Between the two conveyor modules of a driverless vehicle is a narrow gap, which this panel closes on each side. Optical sensors behind it look out at the station. Zero is the vehicle's middle, positive to the rear; heights are from the floor.

- Frame flanges in one plane have M5 threads at ±38 mm, at 314, 516 and 592 high.
- The side covers begin at ±58 mm and must not be touched. The frame's top is at 612.
- The sensors' cases lie between -49 and -8 mm. The lower one is 344 to 372 high, the upper 425 to 491. Both look straight out sideways, and their view must be free from -46 mm on.
- Both sides of the vehicle have the sensors at the same place along its length.

It carries no load. 200 are wanted a year.

With the flanges in one plane, a flat panel of 1.52 mm DC01 will do, laser-cut and powder coated. It is 114 mm wide, 1 mm short of each side cover, and runs from 300 to 612 mm high.

One window serves both sensors. It reaches from -46 to 7 mm and from 340 to 497 mm high, so it clears the cases by 4 mm below and 6 mm above. An 11 mm strip remains beside it, which is enough for a panel that only holds itself.

The window is off centre, but the sensors sit at the same place on both sides. A flat sheet has no inside or outside before coating, so the same part fits left and right.

Six 5.5 mm holes take the M5 screws, and two small holes of 3.4 mm lie beside the window.

The model, in OpenSCAD:

```openscad
// Middle cover.

$fn = 96;

SKIN = 1.52;
CLEAR_3 = 3.4;
CLEAR_5 = 5.5;
BAY_Y = 340;
BULKHEAD_TOP = 612;
COVER_BOTTOM = 300;
MIDDLE_Y = 57;
COVER_LOW_Z = 314;
COVER_HIGH_Z = 516;
WINDOW_HOLES = [[16, 394], [16, 458]];
TAB_Y = 302;
MIDDLE_SCREWS = [for (z = [COVER_LOW_Z, COVER_HIGH_Z, 592]) [TAB_Y, z]];
WINDOW = [294, 342, 340, 497];

module rect(u0, u1, v0, v1, radius) {
    offset(r = radius)
        offset(delta = -radius)
            translate([u0, v0])
                square([u1 - u0, v1 - v0]);
}

module holes(diameter, points) {
    for (p = points)
        translate(p)
            circle(d = diameter);
}

function middle_screws() =
    [for (p = MIDDLE_SCREWS, s = [-1, 1]) [s * (BAY_Y - p[0]), p[1]]];

rotate([90, 0, 90])
    linear_extrude(height = SKIN)
        difference() {
            rect(-MIDDLE_Y, MIDDLE_Y, COVER_BOTTOM, BULKHEAD_TOP, 1);
            rect(WINDOW[0] - BAY_Y, WINDOW[1] - BAY_Y + 5, WINDOW[2], WINDOW[3], 2);
            holes(CLEAR_5, middle_screws());
            holes(CLEAR_3, WINDOW_HOLES);
        }
```
